- Job: covers the battery from below in a floor-cleaning robot. The owner removes it with a screwdriver to change the pack.
- Positions are from the floor under the body's centre; nose −y, left +x; mm.
- Opening in the underside: x −66.15 to 15.15, y −92.65 to −13.85, its right front corner cut by a circle of radius 95.15 about the centre. The outer face around it is 10 above the floor. Between x −12 and 12 the opening's front edge is missing: there it runs into the recess of the caster wheel, 47.4 across about (0, −115.5), which reaches back to y = −91.8.
- The pack, 71 x 38 x 38 and 210 g, lies at x −61 to 10, y −70 to −32, with its underside at z = 14. A 3 mm foam pad goes under it.
- The deck above has its underside at z = 23. Four bosses, 5 across, hang from it down to z = 14.3, at (−37, −81), (8, −81), (−53.5, −20.5) and (3, −20.5). They are bored 1.7 for thread-forming screws 2.2 x 9.5.
- The hatch slides over door sills and damp floors, and carries the rating label where sliding will not rub it off.
- Yearly need: 150,000.

A flat ABS moulding is enough here: the pack weighs only 2 N, and the hatch has to lie flush with the belly. The skin is 2 mm thick, from z = 10 to 12. That leaves 2 mm below the pack, so the 3 mm foam is squeezed by a third and stops it rattling.

The edge is 0.15 mm inside the nominal outline, which makes a 0.3 mm seam with the opening. Only at the caster's recess is there no seam; the recess hollows the hatch's front edge there by 0.5 mm, over a width of 10 mm.

Four 2.2 mm screws, two ahead of the pack and two behind it, go up into the deck's bosses. Their heads are sunk so that they cannot catch on a sill, and 1.7 mm of plastic remains under each.

The label lies in a recess 0.5 mm deep, about 75 x 52 mm, below the face that rubs. The skin is still 1.5 mm thick there.

CAD program (CadQuery, mm):

```python
"""Battery hatch."""

import math
import cadquery as cq

WALL = 2
DRAFT = 1
SEAM = 0.3
CLEAR, HEAD = 2.5, 4.6  # thread-forming screws
BELLY = 10  # height of the underside
HATCH_SCREWS = [(-37, -81, 12.6), (8, -81, 12.6), (-53.5, -20.5, 12.6), (3, -20.5, 12.6)]
SEAT = 1.7  # plastic under a screw's head
HATCH, HATCH_R, LABEL = (-66, 15, -92.5, -14), 95, (-63, 12, -77, -24.5)
CASTER = (0, -115.5)
CASTER_RECESS = 47
SLOPE = math.tan(math.radians(DRAFT))


def grown(box, by):
    return box[0] - by, box[1] + by, box[2] - by, box[3] + by


def drawn(d, x, y, z0, z1):
    """A disc extruded from z0 to z1; it narrows on its way by the draft."""
    height = z1 - z0
    return cq.Workplane(obj=cq.Solid.makeCone(d / 2, d / 2 - height * SLOPE, height, cq.Vector(x, y, z0)))


def plate(box, corner_r, disc_r, z0, z1):
    """A rounded rectangle, trimmed by a disc about the robot's centre."""
    x0, x1, y0, y1 = box
    disc = cq.Workplane("XY", origin=(0, 0, z0)).circle(disc_r).extrude(z1 - z0)
    return (
        cq.Workplane("XY", origin=((x0 + x1) / 2, (y0 + y1) / 2, z0))
        .rect(x1 - x0, y1 - y0)
        .extrude(z1 - z0)
        .edges("|Z")
        .fillet(corner_r)
        .intersect(disc)
    )


def make_battery_hatch():
    hatch = plate(grown(HATCH, -SEAM / 2), 1, HATCH_R - SEAM / 2, BELLY, BELLY + WALL)
    hatch = hatch.cut(drawn(CASTER_RECESS + 0.4, *CASTER, 9, 30))
    hatch = hatch.cut(plate(LABEL, 2, HATCH_R - 2.5, 9, BELLY + 0.5))
    # Screw bosses, with the heads sunk from below
    for x, y, z in HATCH_SCREWS:
        hatch = hatch.union(drawn(HEAD + 3 - 2 * (BELLY - 9) * SLOPE, x, y, BELLY, z + SEAT))
        hatch = hatch.cut(drawn(HEAD + 0.2, x, y, z - 9, z))
    holes = cq.Workplane("XY").pushPoints([(x, y) for x, y, z in HATCH_SCREWS]).circle(CLEAR / 2).extrude(30)
    return hatch.cut(holes)


result = make_battery_hatch()
```
